Two of these rub in a motor's safety brake, one on each side of a flat steel carrier, Ø114 with a Ø46 toothed bore. One runs against cast iron, the other against zinc-plated steel.

Springs clamp the pair with 910 N, and each must give at least 12.5 Nm. Take friction as 0.35. The shaft turns at up to 1,500 rpm when the brake closes.

Fixed parts around the carrier come in to radius 58.5. The mechanism allows 2 mm of wear over both linings together before the carrier is replaced, and that wear may fall unevenly.

No oil or grease reaches them. Quantity: 8,000 a year.

Torque grows with radius, so the ring goes as far out as the carrier does, to Ø114. With a Ø72 bore the mean radius is 46.5 mm, and one face gives 910 × 0.35 × 0.0465 = 14.8 Nm. A smaller bore would add area at a radius that brings little torque. Pressure is already low: 910 N on about 6,080 mm² is 0.15 MPa.

At 3 mm thick, 1 mm is left even if one lining takes all 2 mm of wear, so the steel carrier never touches.

The material is an asbestos-free phenolic friction compound, not plain bakelite. It stands the heat and is hot pressed to size. The edges are drafted by 0.1 mm, with the wide face toward the carrier for bonding. The friction value has to be proved by test, against the cast iron, against the zinc plating and against the bare steel that shows once those few micrometres of zinc have worn off.

CAD program (FreeCAD, mm):

```python
"""Lining."""

import FreeCAD as App
import Part
from FreeCAD import Vector

DISC_D = 114
LINING_BORE = 72
LINING_T = 3


def turned(*corners):
    """Revolves an outline of (r, z) about z."""
    points = [Vector(r, 0, z) for r, z in corners]
    face = Part.Face(Part.makePolygon(points + points[:1]))
    return face.revolve(Vector(0, 0, 0), Vector(0, 0, 1), 360)


result = turned(
    (LINING_BORE / 2, 0),
    (DISC_D / 2, 0),
    (DISC_D / 2 - 0.1, LINING_T),
    (LINING_BORE / 2 + 0.1, LINING_T),
)
Part.show(result)
```
